Soap must not creep out between a bottle's rim and the pump that hangs in it. The seal lies under the pump's flange, which is 25 mm across, and round its 15.8 mm barrel. The bottle's neck is 24.7 to 25.2 mm across at the thread's root. A hand-tightened collar, at 1 N m, presses the flange down, and rims are seldom quite flat. The seal has to stay on the pump while the bottle is off for refilling. It meets soap and lotion at 5 to 40 °C, and 300,000 are needed a year.

A hand's torque gives a modest clamping force, so the seal has to be soft: closed-cell PE foam, which yields to an uneven rim and doesn't soak up soap. A flat ring can be stamped from sheet with a simple steel-rule die.

It is 25 mm outside, like the flange. The hole is 15.4 mm, so it stretches by 0.4 mm over the barrel and stays there during a refill. That leaves a ring 4.8 mm wide. The sheet is 1.5 mm thick, and closing the collar is meant to squeeze it by about 0.5 mm.

CAD program (CadQuery, mm):

```python
"""Gasket."""

import cadquery as cq

FLANGE_D = 25
GASKET_T, GASKET_HOLE = 1.5, 15.4  # grips the barrel; the bottle's rim squeezes it by 0.5
outer = FLANGE_D
inner = GASKET_HOLE
height = GASKET_T

result = cq.Workplane("XY").circle(outer / 2).circle(inner / 2).extrude(height)
```
